One piece has to hold two robot drives at right angles: one bends the elbow, the other rolls the forearm. Sizes in mm.

The bending axis is y, through x = 0, z = 0. Its drive seats at y = 100, facing +y: body 112 across in front, spigot 91, twelve M5 on a 100 circle, a 4 mm pin at x = -35.4, z = 35.4, and a tail 83 long behind the seat. The upper arm starts at y = 135.

The roll axis is parallel to z, through x = -100, y = 20. Its drive seats at z = 120, facing +z: flange 85, spigot 71 by 16.5 long, eight M3 on a 78 circle, a pin at x = -114.9, y = -16, and a tail 101 long. The forearm starts at z = 128.

Round boards, 89 and 69 across, close the two tails and need service from behind. Cables link them. Peaks are 364 N m in bending and 101 in roll. IP54; 300 a year.

The drives sit side by side, so the part is two barrels joined by a hollow neck through which the cables cross. A sand casting in A356 with one core makes that hollow in a piece; mouths and cover faces are milled.

The bending barrel is 128 across at its middle and tapers 1° each way for draft. At the mouth that leaves about 5.5 mm round the 113 bore. The roll barrel is 101 across, with 7.5 mm round its mouth. The neck is 88 by 121 with 30 mm corners: a large closed section, because it carries the 364 N m between the barrels. Its walls are 5.5 to 6.

Each barrel is open at the back. The holes are 100 and 75 across, so the 89 and 69 boards pass through them. Their rims are threaded for M3 cover screws, and the holes double as core prints.

The part in build123d (millimetres):

```python
"""Elbow."""

import math
from collections import defaultdict
from dataclasses import dataclass
from build123d import *

J4_OFF, J4_SIDE = 100, 20  # the roll axis, from the bending axis and from y = 0
SEAM3 = 134
SEAM4 = 127
CLOCK = (90, 90, 120, 135, 225, 0)  # how each cartridge is turned in its casting, where a dowel holds it
PITCH = {2: 0.4, 3: 0.5, 4: 0.7, 5: 0.8, 6: 1, 8: 1.25, 12: 1.75}
CORE = {2: 1.6, 3: 2.5, 4: 3.3, 5: 4.2, 6: 5, 8: 6.8}
HEAD = {2: 3.8, 3: 5.5, 4: 7, 5: 8.5, 6: 10, 8: 13, 12: 18}
TIGHT = 0.01
LEAD_IN = 0.5
CAP_THREAD = {3: 6.5, 4: 8.2}
RIM = 12
ELBOW_R, ELBOW_BACK, ELBOW_SPOT_D, ROLL_R = 64, -24.5, 142, 50.5
NECK_W, NECK_H, NECK_CORNER, NECK_BLEND = 88, 121, 30, 6.5
ROLL_BACK, ROLL_BACK_SLOPE = -60, 10
ELBOW_WALL = 5
BEARING_W = 7
BEARING_SECTION = 6
JOINT_SEAL_SECTION = 2
SPIGOT = 2.5
HUB_OUT = 3
WEB = 12
AIR = 1.5
PLATE = 10
PLATE_LEDGE = 0.4
SLEEVE_WALL = 3
CARRIER_H = 12
CARRIER_FLOOR = 5
PAD_T = 0.5
BOARD_T = 1.6
SHIM_T = 0.2  # the friction shim under the flexspline's boss
KEEPER_ANGLE = 15
DOWEL_D = 4
DOWEL_IN = 6
DOWEL_SEAT = DOWEL_D - 2 * TIGHT
READER_T = 2
CODE_GAP = 0.8
CODE_SEAT = 1.5
TRUNK = 5.5
LEAD = 4
STANDOFF_H = 6


@dataclass(frozen=True)
class Board:
    """A drive board, seen from behind the cartridge. Its sockets stand at (radius, bearing); the harness's are in the order power, supply, data."""

    name: str
    d: float
    bore: float
    pcd: float
    notch: float
    notch_w: float
    tube: tuple  # for the cables that go down the cable tube
    link: tuple  # for those that stay in the link
    motor: tuple
    brake: tuple
    encoder: tuple
    phases: tuple  # where the motor's leads end, along its socket
    power: float  # diameter of the power cable
    lay: float  # the three cables lie on this radius
    bearings: tuple  # and at these bearings, in the strain relief
    bundle: float
    anchor_t: float
    amps: float  # crest of the phase current that bridge and motor plug are held to

    holes = property(lambda b: ring(b.pcd / 2, 3, 30))
    anchor_top = property(lambda b: BOARD_T + STANDOFF_H + b.anchor_t)
    anchor_hole = property(lambda b: b.bore - 1)
    cables = property(lambda b: (b.power, LEAD, LEAD))
    lanes = property(lambda b: [polar(b.lay, bearing) for bearing in b.bearings])


BIG_BOARD = Board("Large", d=89, bore=20, pcd=80, notch=20, notch_w=11, tube=((36, 340), (39, 55), (39.5, 11)), link=((42, 295), (39.5, 229), (39.5, 253)),
                  motor=(33, 186), brake=(29.5, 55), encoder=(21.5, 47), phases=(-9, 0, 9), power=TRUNK, lay=3.3, bearings=(270, 150, 30), bundle=12, anchor_t=2.3, amps=45)
SMALL_BOARD = Board("Small", d=69, bore=14, pcd=52, notch=17.5, notch_w=7, tube=((27.5, 296), (29.5, 330), (30, 58)), link=((27.5, 244), (29.5, 7), (30, 212)),
                    motor=(27, 178), brake=(23, 55), encoder=(15, 32), phases=(0,), power=LEAD, lay=2.7, bearings=(250, 10, 130), bundle=9.5, anchor_t=1.5, amps=15)


@dataclass(frozen=True)
class Drive:
    """One size of cartridge. z runs toward the output, from the face that seats on the casting."""

    name: str
    # strain wave cup set
    size: int
    ratio: int
    gear_od: float
    gear_w: float
    gear_pcd: float
    gear_n: int
    cup: float
    spigot: float
    cord: float
    boss_d: float
    boss_t: float
    boss_bore: float
    boss_pcd: float
    boss_n: int
    boss_bolt: int
    bolt: int
    # crossed roller bearing and its seat
    ring_od: float
    ring_w: float
    ring_pcd: float
    ring_n: int
    ring_spigot: float
    roller_d: float
    flange: float
    shelf: float
    pilot: float
    pilot_l: float
    sink: float
    # output
    hub_d: float
    hub_web: float
    out_pcd: float
    out_n: int
    out_bolt: int
    floor: float
    window: float
    # motor
    stator: float
    stack: float
    coil: float
    gap_d: float
    rotor_bore: float
    rim: float
    slots: int
    lead_r: float
    # shaft, tube, brake, board
    journal: float
    nose: float
    clip: tuple
    tail_bearing: tuple
    tube_bore: float
    tube_flange: float
    brake_d: float
    brake_l: float
    board: Board
    # screw lengths: mounting, keeper, spline, flexspline, output, brake
    lengths: tuple
    # data sheets: N m at the output and the gear's repeated peak; the motor's N m, rpm, A and peak N m; the brake's N m
    rated: float
    gear_peak: float
    motor: tuple
    hold: float
    # grams: circular spline, flexspline, wave generator; stack, windings, magnets; output bearing; brake
    grams: tuple

    peak = property(lambda d: round(d.rated * d.board.amps / d.motor[2]))  # at the board's current limit
    teeth_d = property(lambda d: 2.54 * d.size)
    stacked = property(lambda d: d.ring_pcd == d.gear_pcd)  # one circle of screws runs through bearing, gear and sleeve
    ring_z = property(lambda d: d.flange + d.stacked * (d.gear_w + d.cup + SHIM_T))
    ring_top = property(lambda d: d.ring_z + d.ring_w)
    ring_seat = property(lambda d: d.ring_top - d.bolt - 0.5)
    seal_z = property(lambda d: d.ring_seat - 3)
    out = property(lambda d: d.ring_top + HUB_OUT)
    boss_front = property(lambda d: d.ring_z - SHIM_T)
    gear_front = property(lambda d: d.boss_front - d.cup)
    gear_rear = property(lambda d: d.gear_front - d.gear_w)
    web_front = property(lambda d: d.gear_rear - SPIGOT - 0.5)
    web_rear = property(lambda d: d.web_front - WEB)
    stack_front = property(lambda d: d.web_rear - AIR - d.coil)
    stack_rear = property(lambda d: d.stack_front - d.stack)
    plate_front = property(lambda d: d.stack_rear - d.coil - AIR)
    plate_rear = property(lambda d: d.plate_front - PLATE)
    brake_rear = property(lambda d: d.plate_rear - d.brake_l)
    carrier_rear = property(lambda d: d.brake_rear - CARRIER_H)
    board_z = property(lambda d: d.carrier_rear - PAD_T)
    board_top = property(lambda d: d.board_z - BOARD_T)
    tube_end = property(lambda d: d.carrier_rear + 0.5)
    tube = property(lambda d: d.tail_bearing[0] + 1)
    sleeve_d = property(lambda d: d.stator + 2 * SLEEVE_WALL)
    plate_d = property(lambda d: d.stator + 2 * PLATE_LEDGE)
    bearing_d = property(lambda d: d.journal + 2 * BEARING_SECTION)
    tail = property(lambda d: d.journal - 1)
    shaft_bore = property(lambda d: d.tube + 2)
    brake_pcd = property(lambda d: d.brake_d - 8)
    reader_d = property(lambda d: d.tail + 19)
    reader_pcd = property(lambda d: d.tail + 13)
    notch = property(lambda d: d.reader_d / 2 - 4)
    lead_way = property(lambda d: d.board.notch_w)
    cup_wall = property(lambda d: round(0.012 * d.teeth_d, 1))
    race_z = property(lambda d: d.ring_z + d.ring_w / 2 - 1)
    roller = property(lambda d: d.roller_d / math.sqrt(2))
    race_moment = property(lambda d: round(0.0333 * d.roller_d * d.hub_d ** 2, -1))  # static, N m
    seal_seat = property(lambda d: d.ring_od + 2 * JOINT_SEAL_SECTION)
    out_thread = property(lambda d: d.lengths[4] - d.floor + 2.5)
    disc_r = property(lambda d: d.lead_r - d.lead_way / 2 - 3)
    boss_rear = property(lambda d: d.boss_front - d.boss_t)
    tube_top = property(lambda d: d.ring_z + 3)
    nose_end = property(lambda d: d.gear_front + d.clip[1] + 2.5)
    tail_start = property(lambda d: d.plate_front - BEARING_W - 1.5)
    reader_z = property(lambda d: d.carrier_rear + CARRIER_FLOOR)
    code_z = property(lambda d: d.reader_z + READER_T + CODE_GAP)
    code_step = property(lambda d: d.brake_rear - CODE_SEAT - CODE_GAP)
    back_r = property(lambda d: (d.out_pcd + HEAD[d.out_bolt]) / 2 + 1)
    mount_thread = property(lambda d: d.lengths[0] - d.ring_seat + 1.5)
    gear_thread = property(lambda d: d.lengths[2] - d.shelf - d.gear_w + 1.5)
    mount_holes = property(lambda d: ring(d.ring_pcd / 2, d.ring_n))
    keeper_holes = property(lambda d: ring(d.ring_pcd / 2, 2, KEEPER_ANGLE))
    gear_holes = property(lambda d: [] if d.stacked else ring(d.gear_pcd / 2, d.gear_n))
    boss_holes = property(lambda d: ring(d.boss_pcd / 2, d.boss_n))
    out_holes = property(lambda d: ring(d.out_pcd / 2, d.out_n))
    dowel_angle = property(lambda d: 180 / d.out_n)
    dowel_hole = property(lambda d: ring(d.out_pcd / 2, 1, d.dowel_angle))
    brake_holes = property(lambda d: ring(d.brake_pcd / 2, 3))
    reader_holes = property(lambda d: ring(d.reader_pcd / 2, 2, 30))

    def seat_dowel(self, clock=0):
        return ring(self.ring_pcd / 2, 1, clock + 90 + 180 / self.ring_n)


MEDIUM = Drive("Medium", size=32, ratio=100, gear_od=110, gear_w=14, gear_pcd=100, gear_n=12, cup=23.8, spigot=86, cord=1.5, boss_d=52, boss_t=7, boss_bore=26, boss_pcd=40, boss_n=12, boss_bolt=5, bolt=5,
               ring_od=112, ring_w=18, ring_pcd=100, ring_n=12, ring_spigot=90, roller_d=5, flange=10, shelf=20, pilot=91, pilot_l=18, sink=34,
               hub_d=80, hub_web=11, out_pcd=66, out_n=12, out_bolt=6, floor=10, window=50,
               stator=85, stack=23, coil=5.5, gap_d=63, rotor_bore=51, rim=2.2, slots=18, lead_r=35,
               journal=30, nose=28, clip=(26.6, 1.5), tail_bearing=(20, 27), tube_bore=18, tube_flange=8, brake_d=88, brake_l=17, board=BIG_BOARD,
               lengths=(70, 60, 0, 25, 20, 30), rated=178, gear_peak=433, motor=(2.4, 3400, 22, 6.7), hold=3.2, grams=(445, 178, 267, 291, 170, 191, 1100, 580))
SMALL = Drive("Small", size=20, ratio=100, gear_od=70, gear_w=7.5, gear_pcd=62, gear_n=16, cup=21.3, spigot=54, cord=1, boss_d=32, boss_t=4.5, boss_bore=16, boss_pcd=24, boss_n=8, boss_bolt=4, bolt=3,
              ring_od=85, ring_w=13, ring_pcd=78, ring_n=8, ring_spigot=68, roller_d=5, flange=5, shelf=6.5, pilot=71, pilot_l=14, sink=7,
              hub_d=58, hub_web=5, out_pcd=48, out_n=8, out_bolt=4, floor=6, window=35,
              stator=60, stack=14, coil=4.5, gap_d=43, rotor_bore=33, rim=1.8, slots=18, lead_r=24.75,
              journal=25, nose=22, clip=(21, 1.2), tail_bearing=(15, 21), tube_bore=12.5, tube_flange=6, brake_d=60, brake_l=12, board=SMALL_BOARD,
              lengths=(20, 14, 20, 16, 12, 25), rated=52, gear_peak=105, motor=(0.7, 4000, 7.7, 2), hold=0.8, grams=(130, 56, 84, 95, 82, 69, 480, 180))


def ring(r, n, start=0):
    """n points on a circle."""
    return [(r * math.cos(a), r * math.sin(a)) for a in (math.radians(start + 360 * k / n) for k in range(n))]


def polar(r, angle):
    return ring(r, 1, angle)[0]


def slope(degrees):
    return math.tan(math.radians(degrees))


def along_y(x=0, y=0, z=0, way=1):
    return Plane((x, y, z), (1, 0, 0), (0, way, 0))


def lathe(profile, plane=Plane.XY):
    """A body of revolution about the plane's normal, from corners (r, z) or (r, z, corner radius)."""
    with BuildPart() as body:
        with BuildSketch(Plane(plane.origin, plane.x_dir, -plane.y_dir)):
            add(outline(profile))
        revolve(axis=Axis(plane.origin, plane.z_dir))
    return body.part


def outline(corners):
    """A flat shape from corners (x, y) or (x, y, corner radius)."""
    area = sum(a[0] * b[1] - a[1] * b[0] for a, b in zip(corners, [*corners[1:], corners[0]]))
    with BuildSketch() as shape:
        Polygon(*[c[:2] for c in (corners if area > 0 else corners[::-1])], align=None)
        for x, y, radius in (c for c in corners if len(c) > 2):
            fillet(shape.vertices().sort_by_distance((x, y, 0))[0], radius)
    return shape.sketch


def tube(outer, inner, z0, z1, plane=Plane.XY):
    return lathe([(inner / 2, z0), (outer / 2, z0), (outer / 2, z1), (inner / 2, z1)], plane)


def above(plane, reach=900):
    """All that lies on the plane's upper side."""
    return Solid.make_box(2 * reach, 2 * reach, reach, Plane(plane.from_local_coords((-reach, -reach, 0)), plane.x_dir, plane.z_dir))


def creases(part, test=lambda point: True):
    """The edges in which two faces meet at an angle."""
    sides = defaultdict(list)
    for face in part.faces():
        for edge in face.edges():
            sides[edge].append(face)
    return [e for e, f in sides.items() if len(f) == 2 and test(e @ 0.5) and f[0].normal_at(e @ 0.5).get_angle(f[1].normal_at(e @ 0.5)) > 4]


def drill_depth(m, thread):
    return thread + 1.5 * PITCH[m] + 0.3


def sink(tool, plane, points):
    """Cuts a tool's shape at each point of a plane, in the part being built."""
    with Locations(plane):
        with Locations(*points):
            add(tool, mode=Mode.SUBTRACT)


def drilled(plane, points, d, deep):
    sink(tube(d, 0, -deep, 0), plane, points)


def tapped(plane, points, m, thread):
    deep = drill_depth(m, thread)
    sink(lathe([(0, 0), (m / 2, 0), (m / 2, -thread), (CORE[m] / 2, -thread), (CORE[m] / 2, -deep), (0, -deep)]), plane, points)


def level(z, up=1):
    return Plane((0, 0, z), (1, 0, 0), (0, 0, up))


SEAT3 = along_y(0, SEAM3 - MEDIUM.sink)
SEAT4 = Plane((-J4_OFF, J4_SIDE, SEAM4 - SMALL.sink), (1, 0, 0), (0, 0, 1))
ELBOW_REAR = along_y(0, ELBOW_BACK, 0, -1)
ROLL_REAR = Plane(Pos(-J4_OFF, J4_SIDE, ROLL_BACK) * Rot(0, ROLL_BACK_SLOPE, 0) * Rot(180, 0, 0))


@dataclass(frozen=True)
class Cap:
    """A turned cap on the back of a barrel."""

    d: float
    hole: float
    n: int
    m: int
    t: float = 7.5
    skin: float = 3
    edge: float = 3

    screws = property(lambda c: ring(c.d / 2 - 2 * c.m - 1, c.n, 180 / c.n))
    seat = property(lambda c: c.t - c.m - 0.5)


ELBOW_CAP = Cap(127, 100, 4, 3, edge=4.5)
ROLL_CAP = Cap(101, 75, 4, 3)


def housing_bore(d):
    """The turned-out form of the mouth that takes a cartridge."""
    r, p = d.ring_od / 2 + 0.5, d.pilot / 2
    return [(0, d.sink + 1), (r, d.sink + 1), (r, 0), (p + LEAD_IN, 0), (p, -LEAD_IN), (p, -d.pilot_l - 3), (0, -d.pilot_l - 3)]


def housing_mouth(d, seat, clock):
    add(lathe(housing_bore(d), seat), mode=Mode.SUBTRACT)
    tapped(seat, d.mount_holes, d.bolt, d.mount_thread)
    drilled(seat, d.seat_dowel(clock), DOWEL_SEAT, DOWEL_IN)


def housing_throat(d, r):
    """Corners of a cored room of radius r, from behind the seat's ring to its cored bore."""
    bore = d.pilot / 2 - 2
    return [(r, -d.pilot_l - 0.6 * (r - bore), 4), (bore, -d.pilot_l), (bore, 0)]


def elbow_skin(stock=0):
    with BuildPart() as skin:
        add(lathe([(0, -SEAM3), (ELBOW_R + SEAM3 * slope(1), -SEAM3), (ELBOW_R - SEAM3 * slope(1), SEAM3), (0, SEAM3)], along_y(0, J4_SIDE)))
        add(tube(2 * ROLL_R, 0, ROLL_BACK - 40, SEAM4 + 9, Plane((-J4_OFF, J4_SIDE, 0), (-1, 0, 0), (0, 0, 1))))
        with BuildSketch(Plane.YZ.offset(-J4_OFF)):
            with Locations((J4_SIDE, 0)):
                RectangleRounded(NECK_W, NECK_H, NECK_CORNER)
        extrude(amount=J4_OFF)
        fillet(creases(skin.part, lambda p: -J4_OFF < p.X < 0 and abs(p.Y - J4_SIDE) < NECK_W / 2 + 0.1 and abs(p.Z) < NECK_H / 2 + 0.1), NECK_BLEND)
        add(above(along_y(0, J4_SIDE, 0, -1)), mode=Mode.SUBTRACT)
        mirror(about=along_y(0, J4_SIDE))
        add(tube(ELBOW_SPOT_D, 0, stock, SEAM3, ELBOW_REAR), mode=Mode.SUBTRACT)
        for face in (along_y(0, SEAM3), level(SEAM4), ROLL_REAR):
            add(above(face.offset(stock)), mode=Mode.SUBTRACT)
    return skin.part


def elbow_room():
    back, r = ELBOW_BACK - SEAT3.origin.Y, ELBOW_R - ELBOW_WALL - 1.5
    low = ROLL_BACK - SEAT4.origin.Z - 15
    with BuildPart() as room:
        add(lathe([(0, low), (ROLL_R - ELBOW_WALL, low), *housing_throat(SMALL, ROLL_R - ELBOW_WALL), (0, 0)], SEAT4))
        with BuildSketch(Plane.YZ.offset(-J4_OFF)):
            with Locations((J4_SIDE, 0)):
                RectangleRounded(NECK_W - 2 * ELBOW_WALL - 2, NECK_H - 2 * ELBOW_WALL - 1, NECK_CORNER - ELBOW_WALL)
        extrude(amount=J4_OFF)
        add(above(ROLL_REAR.offset(-RIM + 2)), mode=Mode.SUBTRACT)
        add(tube(ROLL_CAP.hole, 0, -RIM - 2, 0, ROLL_REAR))
        add(lathe([(0, back), (ELBOW_CAP.hole / 2, back), (ELBOW_CAP.hole / 2, back + RIM - 1), (r, back + RIM - 1, 3), *housing_throat(MEDIUM, r), (0, 0)], SEAT3))
    return room.part


with BuildPart() as elbow:
    add(elbow_skin())
    add(elbow_room(), mode=Mode.SUBTRACT)
    housing_mouth(MEDIUM, SEAT3, CLOCK[2])
    housing_mouth(SMALL, SEAT4, CLOCK[3])
    tapped(ELBOW_REAR, ELBOW_CAP.screws, 3, CAP_THREAD[3])
    tapped(ROLL_REAR, ROLL_CAP.screws, 3, CAP_THREAD[3])

result = elbow.part
```
